A double-acting air cylinder of 50 mm bore needs 3,000 pistons a year, for 1.0 MPa in service and unoiled air. The piston sits on a steel rod with a 14.04 mm spigot and a 20 mm shoulder, 7 mm from where the rod's hollow end is rolled out to 16 mm. It carries a nitrile seal (50 x 43 x 2.4, 4 mm high), a split magnet ring (49 x 43 x 3), and on each face a bumper of 39 x 29 x 4.5 mm with a 40 mm bead, 1 mm thick, at its back. The bumpers must stand 2 mm proud. With the piston fully back, a 4 mm air hole in the bore wall is centred on its rear face and must not be blocked. Thrust is 1,963 N out and 1,649 N back, and a hard stop at the end of the outward stroke pulls on the rod with up to 4.5 kN.

Everything has to fit in a short disc, because each millimetre of piston lengthens the cylinder. It is 12 mm long, turned from 6061-T6 and anodised; aluminium also lets the magnet's field through.

The 49.8 mm body clears the bore, so the seal does the touching. Its groove is 43.2 mm across, which squeezes the 4 mm seal by 15 %. The magnet has a 3.15 mm groove nearer the front.

Each face has a recess 39 mm across and 2.5 mm deep, undercut to 40.2 mm, so the bumpers snap in without glue. Between the recesses a 7 mm web takes the rod in a 14 mm bore. Its rear edge is countersunk to 16 mm for the rolled lip, and the hardest stop bears on it with 4,500 / 47 = 96 MPa.

The rear end is turned down to 45 mm for 1.8 mm, so air from the hole gets round it.

The model, in CadQuery:

```python
"""Piston. z = 0 is the rear face; each face has an undercut recess for a bumper."""

import cadquery as cq

EDGE = 0.3  # edge break and small lead-in
LEAD_IN = 0.5
BORE = 50
BUMPER_D = 39
BEAD_D = BUMPER_D + 1
RECESS_DEPTH, UNDERCUT_D, UNDERCUT_W = 2.5, BEAD_D + 0.2, 1.1
PISTON_D, PISTON_L = BORE - 0.2, 12
PISTON_NOSE_D, PISTON_NOSE_L = 45, 1.8  # the air passes round it
SEAL_GROOVE_D, SEAL_GROOVE_Z, SEAL_GROOVE_W = 43.2, 3.3, 2.65  # squeezes the seal by 15 %
MAGNET_BORE = 43
MAGNET_GROOVE_Z, MAGNET_GROOVE_W = 7.5, 3.15
SPIGOT_D = 14
SWAGE_D = 16
SWAGE_L = 1


def turned(*corners):
    """Solid turned about z, from the (diameter, z) corners of its half section."""
    points = [(d / 2, z) for d, z in corners]
    return cq.Workplane("XZ").polyline(points).close().revolve(360, (0, 0, 0), (0, 1, 0))


def band(inner, outer, z, width):
    """A plain ring or groove."""
    return cq.Workplane("XY", origin=(0, 0, z)).circle(outer / 2).circle(inner / 2).extrude(width)


def rims(body, *places):
    """The round edges at these (diameter, z) places."""
    return body.edges("%CIRCLE").filter(
        lambda edge: any(abs(2 * edge.radius() - d) + abs(edge.Center().z - z) < 0.001 for d, z in places))


def stepped_hole(*steps):
    """The room of a hole that runs down from z = 0, from (diameter, depth) steps."""
    return turned((0, 0), *((d, -depth) for d, depth in steps), (0, -steps[-1][1]))


lip = RECESS_DEPTH - UNDERCUT_W
recess = stepped_hole((BUMPER_D + 2 * EDGE, 0), (BUMPER_D, EDGE), (BUMPER_D, lip), (UNDERCUT_D, lip), (UNDERCUT_D, RECESS_DEPTH))

piston = (
    turned((SWAGE_D, 0), (PISTON_NOSE_D, 0), (PISTON_NOSE_D, PISTON_NOSE_L), (PISTON_D, PISTON_NOSE_L), (PISTON_D, PISTON_L),
           (SPIGOT_D, PISTON_L), (SPIGOT_D, RECESS_DEPTH + SWAGE_L), (SWAGE_D, RECESS_DEPTH))
    .cut(recess.mirror("XY"))
    .cut(recess.translate((0, 0, PISTON_L)))
)
piston = rims(piston, (PISTON_NOSE_D, 0), (SPIGOT_D, PISTON_L - RECESS_DEPTH)).chamfer(LEAD_IN)
piston = rims(piston, (PISTON_D, PISTON_NOSE_L), (PISTON_D, PISTON_L)).chamfer(EDGE)
piston = (
    piston
    .cut(band(SEAL_GROOVE_D, BORE, SEAL_GROOVE_Z, SEAL_GROOVE_W))
    .cut(band(MAGNET_BORE, BORE, MAGNET_GROOVE_Z, MAGNET_GROOVE_W))
)

result = piston
```
